Design the upper shell of a clamp's sensor cartridge. It sits on the head's flat deck. The datum is the shaft's centre for x (forward) and y (across), with z up from the deck.

- Tray that closes it below: 1.2 mm thick; 15.7 mm either side from x = −99 to −80.3, then 6.5 mm either side to −73.8.
- Electronics on the tray: up to z = 5.1.
- Lid with the plug: closes the rear at x = −99.
- Three light guides, 1 mm: x = −75.5, y = 5, 2 and −1.
- Two M4 x 10 screws, heads 7 mm wide: x = −74.5, y = ±12.5.

The cartridge must shift 0.5 mm each way along x for setting. A bracket starts at x = −70, and arms swing past 22 mm off the middle. The inside is filled with resin. Expect weld spatter, and fitters who must lever out a stuck cartridge. It slides out to the rear only: a rail under the tray runs forward inside the head and keeps it from lifting. 1,500 a year.

The shell has to fit a tray and a lid closely enough to be bonded and filled, every time, so I mould it. PBT with 30 % glass keeps its size and stands heat well. It is open below and at the rear, with 1.2 mm walls and 1° draft, so it comes off a straight core.

It measures 28 x 34 x 8.5 mm and stops 1 mm short of the bracket. The roof's inside is at 7.3 mm, which leaves 2.2 mm of resin over the tallest electronics.

At the front corners the shell drops to two ledges, 3.6 mm thick, for the screws. The heads end at 7.6 mm, below the roof, and 6.4 mm of each screw is left for the head's thread. The holes are slots, 4.3 mm wide at the foot and 1 mm longer than wide, for the setting. Between the ledges a narrow nose carries three 1.2 mm holes for the light guides. A shallow notch under its front edge takes a screwdriver blade, which is levered against the bracket to push the cartridge to the rear, not up.

CAD program (build123d, mm):

```python
"""Sensor case."""

from math import radians, tan
from build123d import *

HALF = 20
PAD_ACROSS = 12.5
SENSOR_SCREW_AT = -74.5
DRAFT, WALL = 1, 1.2
CASE_REAR, CASE_FRONT, CASE_HALF, CASE_HIGH = -99, -71, 17, 8.5
LEDGE_REAR, LEDGE_INNER, LEDGE_T, LEDGE_R, LEDGE_HOLE = -79, 7.8, 3.6, 3.5, 4.3
CASE_SHIFT = 0.5  # each way in its slotted holes, to set the closed signal
PRY_WIDTH, PRY_HIGH, PRY_DEPTH = 12.5, 1, 0.4
LAMP_AT, LAMPS, LAMP_HOLE = -75.5, [5, 2, -1], 1.2
UP = (Align.CENTER, Align.CENTER, Align.MIN)


def outline(*corners):
    """A sketch through corners (x, y) or (x, y, radius)."""
    points = [c[:2] for c in corners]
    clockwise = sum(a[0] * b[1] - b[0] * a[1] for a, b in zip(points, points[1:] + points[:1])) < 0
    with BuildSketch() as sketch:
        Polygon(*(points[::-1] if clockwise else points), align=None)
        for x, y, radius in (c for c in corners if len(c) == 3):
            fillet(sketch.vertices().sort_by_distance((x, y, 0))[0], radius)
    return sketch.sketch


def drafted(rear, front, half, root, tip):
    """A block from z = root to z = tip whose sides and front lean in toward the tip."""
    lean = abs(tip - root) * tan(radians(DRAFT))
    with BuildPart() as block:
        loft([Plane.XY.offset(z) * outline((rear, less - half), (front - less, less - half), (front - less, half - less), (rear, half - less))
              for z, less in ((root, 0), (tip, lean))], ruled=True)
    return block.part


def case_room(past=1):
    """The inside of the sensor case, open to the rear and below."""
    with BuildPart() as room:
        add(drafted(CASE_REAR - past, LEDGE_REAR - WALL, CASE_HALF - WALL, 0, CASE_HIGH - WALL))
        add(drafted(CASE_REAR - past, CASE_FRONT - WALL, LEDGE_INNER - WALL, 0, CASE_HIGH - WALL))
    return room.part


def pry_notch(past=1):
    """Under the case's front edge, for the blade that levers the cartridge out."""
    with BuildPart() as notch:
        with Locations((CASE_FRONT + (past - PRY_DEPTH) / 2, 0)):
            Box(past + PRY_DEPTH, PRY_WIDTH, PRY_HIGH, align=UP)
    return notch.part


lean = CASE_HIGH * tan(radians(DRAFT))
with BuildPart() as case:
    add(drafted(CASE_REAR, CASE_FRONT, CASE_HALF, 0, CASE_HIGH))
    fillet([e for e in case.edges() if e.center().Z > 1 and e.center().X > CASE_REAR + 1], WALL / 2)
    for side in (1, -1):
        loft([Plane.XY.offset(z) * outline((LEDGE_REAR - more, side * (LEDGE_INNER - more), LEDGE_R + more), (0, side * (LEDGE_INNER - more)),
                                           (0, side * HALF), (LEDGE_REAR - more, side * HALF))
              for z, more in ((LEDGE_T, 0), (LEDGE_T + CASE_HIGH, lean))], ruled=True, mode=Mode.SUBTRACT)
    add(case_room(), mode=Mode.SUBTRACT)
    add(pry_notch(), mode=Mode.SUBTRACT)
    with BuildSketch(Plane.XY.offset(CASE_HIGH)):
        with Locations((SENSOR_SCREW_AT, PAD_ACROSS), (SENSOR_SCREW_AT, -PAD_ACROSS)):
            SlotCenterToCenter(2 * CASE_SHIFT, LEDGE_HOLE + 2 * lean)
    extrude(amount=-CASE_HIGH, taper=DRAFT, mode=Mode.SUBTRACT)
    with Locations(*[(LAMP_AT, y) for y in LAMPS]):
        Hole(LAMP_HOLE / 2)

result = case.part
```
